Hose water must not enter a robot's electronics bay through its bolted lid. Design the seal between lid and frame.

The frame is a flat rim, 24 wide. Measure from the middle of the rear joint line, with y forward. The rim's outer edge runs at x = ±186 up to y = 400, then slants in to ±89 at y = 469. Another seal meets yours at the rear line; leave half a millimetre or more there.

M6 screws pass through at (±60, 12), (±174, 32), (±174, 145), (±174, 370) and (±60, 457). Round each lies a steel washer, 12 across and 1.6 thick, which sets the closed gap. Two steel necks, 15 across, stand at (±174, 257).

The lid is thin sheet, so the seal must close under light force. It stays on the frame when the lid comes off. Rain, heat and sun; 50 a year.

A thin lid can't squeeze solid rubber evenly between its screws, so I use closed-cell foam, which yields easily and doesn't soak up water. It is 2.5 thick when free. The washers stop the lid at 1.6, a squeeze of 36%, however hard the screws are tightened.

The seal is one closed ring, cut flat from sheet. Six strips would waste less foam, but would leave a joint at each corner for water to find. At 50 a year the extra foam matters little, and laser cutting needs no die.

Its band follows the rim's full 24 mm, which also gives a wide face for gluing. Holes of 12.4 fit round the washers and leave at least 5 mm of foam on either side. Holes of 15.4 clear the two necks and leave 4.3. The rear edge stops 0.8 short of the joint line, so it doesn't ride up on its neighbour.

The model, in build123d:

```python
"""Hatch gasket."""

import math
from build123d import *

HULL_W = 380
HULL_L = 970
WALL = 4
DECK_Z = 378
REAR_CREASE, FORE_CREASE, REAR_FALL, FORE_FALL = 230, 500, 14, 6
NOSE_W, CHEEK_ANGLE = 180, 35
FOAM_T = 2.5
GASKET_GAP = 1.6
SEAM = 1  # between deck and hatch, in the fore crease
FRAME_W = 24
SCREW_INSET = WALL + FRAME_W / 2
SCREW_X = HULL_W / 2 - SCREW_INSET
DECK_LIFTS, HATCH_LIFTS = ([(s * SCREW_X, y) for s in (-1, 1)] for y in (180, 756))  # sockets for DIN 580 M10 eye bolts, either side of the centre of mass
LIFT_NECK = 15
HATCH_SCREWS = [(s * x, y) for s in (-1, 1) for x, y in [(60, FORE_CREASE + FRAME_W / 2), *((SCREW_X, y) for y in (532, 644, 868)), (60, HULL_L - SCREW_INSET)]]


def sin(degrees):
    return math.sin(math.radians(degrees))


def cos(degrees):
    return math.cos(math.radians(degrees))


def tan(degrees):
    return math.tan(math.radians(degrees))


UP = (Align.CENTER, Align.CENTER, Align.MIN)
CUT = Mode.SUBTRACT


def outline(points, plane=Plane.XY):
    """A polygon that faces along the plane's normal."""
    face = Face(Wire.make_polygon([plane.from_local_coords(tuple(p)) for p in points]))
    return face if face.normal_at().dot(plane.z_dir) > 0 else -face


def shifted(points, by):
    """An open polyline moved to its left."""
    points = [Vector(p) for p in points]
    normals = [Vector(a.Y - b.Y, b.X - a.X).normalized() for a, b in zip(points, points[1:])]
    return [p + (m + n) * (by / (1 + m.dot(n))) for p, m, n in zip(points, normals[:1] + normals, normals + normals[-1:])]


def rod(d, start, end, at=((0, 0),), on=Location(), mode=Mode.ADD):
    """Adds round bosses to the part being built, along the z of `on`."""
    with Locations(*[on * Pos(x, y, min(start, end)) for x, y in at]):
        Cylinder(d / 2, abs(end - start), align=UP, mode=mode)


def bore(d, start, end, at=((0, 0),), on=Location()):
    rod(d, start, end, at, on, CUT)


def deck_z(y, under=0):
    """Height of the deck's top, or of a layer so far under it."""
    line = shifted([(0, DECK_Z - REAR_CREASE * tan(REAR_FALL)), (REAR_CREASE, DECK_Z), (FORE_CREASE, DECK_Z), (HULL_L, DECK_Z - (HULL_L - FORE_CREASE) * tan(FORE_FALL))], -under)
    k = (y > line[1].X) + (y > line[2].X)
    a, b = line[k], line[k + 1]
    return a.Y + (b.Y - a.Y) * (y - a.X) / (b.X - a.X)


def on_deck(x, y, under=0):
    return Pos(x, y, deck_z(y, under)) * Rot(REAR_FALL if y < REAR_CREASE else -FORE_FALL if y > FORE_CREASE else 0, 0, 0)


CHEEK_L = (HULL_W - NOSE_W) / 2 / cos(CHEEK_ANGLE)
CHEEK_Y = HULL_L - CHEEK_L * sin(CHEEK_ANGLE)


def nose_plan(inset, slope):
    """The nose's outline on a panel of that slope, from right to left, about the middle of its front edge."""
    right = [(HULL_W / 2, CHEEK_Y - 20), (HULL_W / 2, CHEEK_Y), (NOSE_W / 2, HULL_L)]
    line = shifted(right + [(-x, y) for x, y in right[::-1]], inset)[1:-1]
    return [(p.X, (p.Y - HULL_L + inset) / cos(slope)) for p in line]


HATCH = Pos(0, FORE_CREASE, DECK_Z) * Rot(-FORE_FALL, 0, 0)


def on_hatch(x, y, under=0):
    """A place on the sloping nose as the hatch's own x and y."""
    return tuple((HATCH.inverse() * on_deck(x, y, under)).position)[:2]


HATCH_HOLES = [on_hatch(*at) for at in HATCH_SCREWS]
HATCH_LIFT_HOLES, LIFT_HOLE = [on_hatch(*at) for at in HATCH_LIFTS], LIFT_NECK + 0.4
SPACER_HOLE = 12.4  # a washer lies in the gasket at each screw and limits the squeeze
FOAM_BITE = (FOAM_T - GASKET_GAP) / 2
under = WALL - FOAM_BITE
thick = FOAM_T
inset = WALL
gap = SEAM / 2
hole_d = SPACER_HOLE
lift_d = LIFT_HOLE
rim = FRAME_W

def plan(inset, back):
    _, front = on_hatch(0, HULL_L - inset, under)
    return outline([(HULL_W / 2 - inset, back), *((x, front + y) for x, y in nose_plan(inset, FORE_FALL)), (inset - HULL_W / 2, back)])

start = (under + thick) * tan(FORE_FALL / 2) + gap
with BuildPart() as layer:
    extrude(plan(inset, start), -thick)
    if rim:
        extrude(plan(inset + rim, start + rim), -thick, mode=CUT)
    bore(hole_d, -thick, 0, HATCH_HOLES)
    bore(lift_d, -thick, 0, HATCH_LIFT_HOLES)

result = layer.part
```
